- Shuts an expansion slot in a computer's rear plate that most owners never use; it comes off with a screwdriver.
- Datum: the opening's centre, on the plate's outer face.
- Opening 112 x 19 mm in a 1 mm steel plate. M3 nuts sit behind the plate, 62 mm left and right of the centre.
- A plastic cartridge guide begins 1.5 mm behind the outer face. Its mouth is 112.6 x 20.6 mm and narrows to about 110 x 18 over 8 mm.
- Other sockets start 19 mm above the centre; the plate ends 16 mm below it.
- A finger may push on it with 20 N.
- Mains parts share the case: flame class V-0.
- Needed: 30,000 a year.

This is a plain closure, so a flat moulding in V-0 ABS will do. The plate is 134 x 24 x 2 mm. It overlaps the opening by 2.5 mm above and below and by 11 mm at the ends, so the steel edge carries a finger's push all round. The ends also give room for two 3.4 mm holes over the nuts.

On the back stands a rim of 110.4 x 17.4 mm, 3 mm deep with 1.2 mm walls. It enters the opening with 0.8 mm play on every side and finds the place while the screws are started. It also stiffens the long plate. Only 1.5 mm of it reaches into the guide's mouth, which is still about 112 mm wide there, so the two don't touch.

The part in CadQuery (millimetres):

```python
"""Slot lid."""

import cadquery as cq

SIDES = (-1, 1)
SLOT_W = 110
SLOT_H = 18
LID_SCREWS = [(s * 62, 0) for s in SIDES]

lid = cq.Workplane("XY").box(134, 24, 2, centered=(True, True, False)).edges("|Z").fillet(3)

rim = (
    cq.Workplane("XY")
    .box(SLOT_W + 0.4, SLOT_H - 0.6, 3, centered=(True, True, False))
    .edges("|Z")
    .fillet(2)
)
pocket = (
    cq.Workplane("XY")
    .box(SLOT_W - 2, SLOT_H - 3, 3, centered=(True, True, False))
    .edges("|Z")
    .fillet(0.8)
)
lid = lid.union(rim.cut(pocket).translate((0, 0, -3)))

lid = lid.cut(cq.Workplane("XY").pushPoints(LID_SCREWS).circle(3.4 / 2).extrude(2))

result = lid
```
